The fork carrier of a reach truck shifts sideways to line up with a pallet. It slides on two parallel bars; this is the upper one.

Along the bar, from its middle, both sides alike:
- Clamp collars for a 50.8 mm bar, from 107 to 125 mm.
- Hangers with 51 mm holes, from 125 to 163 mm.
- Carrier bushes, 50.9 mm bore and 25.4 mm long, centred at 253 mm. They slide 60 mm either way.
- Side plates with 51 mm holes, from 396 to 415 mm. Nothing may project beyond them.
- Load: 18 kN on each bush, square to the bar.
- Bronze bushes with solid lubricant, in warehouse dust; frequent short strokes.
- It must push in from one side without damaging the bushes.
- 150 a year.

Every neighbour fits a 50.8 mm bar, so it can be one plain diameter from end to end. It is sawn from ground 42CrMo4 bar, 50.8 mm in diameter and 830 mm long, which ends it flush with the side plates.

Bending is greatest beside the hangers. If the side plates gave no help, a bush at the end of its slide would load the bar 150 mm from the hanger: 18,000 x 150 / 12,870 mm³ = 210 MPa. Alloy steel carries that with a good margin. A groove or cross hole at that place would raise the stress, so there is none. The clamp collars hold the bar endways by grip alone.

Hard chrome gives the bronze a smooth, wear-resistant track that doesn't rust.

Each end is ground down by 0.5 mm on the radius over the last 2 mm. This lead-in finds the holes and keeps a sharp edge off the bushes.

CAD program (build123d, mm):

```python
"""Upper guide bar."""

from build123d import *

GROUND_LEAD_IN = (0.5, 2)
BAR_D = 50.8
TILT_X = 415


def shape(plane, *points):
    """A face through (u, v) corners; a third number rounds that corner."""
    with BuildSketch() as sketch:
        Polygon(*(p[:2] for p in points), align=None)
        for u, v, radius in (p for p in points if len(p) > 2):
            fillet(sketch.vertices().sort_by_distance((u, v, 0))[0], radius)
    face = sketch.sketch.face()
    return plane * (face if face.normal_at().Z > 0 else -face)


def turned(*points, axis=Axis.Z, plane=Plane.XZ):
    revolve(shape(plane, *points), axis)


def round_bar(half):
    """With a lead-in at each end. The guide bars bend most at the hangers, so they stay plain and collars locate them."""
    r, (step, ramp) = BAR_D / 2, GROUND_LEAD_IN
    turned((0, -half), (r - step, -half), (r, ramp - half), (r, half - ramp), (r - step, half), (0, half))


with BuildPart() as p:
    round_bar(TILT_X)

result = p.part
```
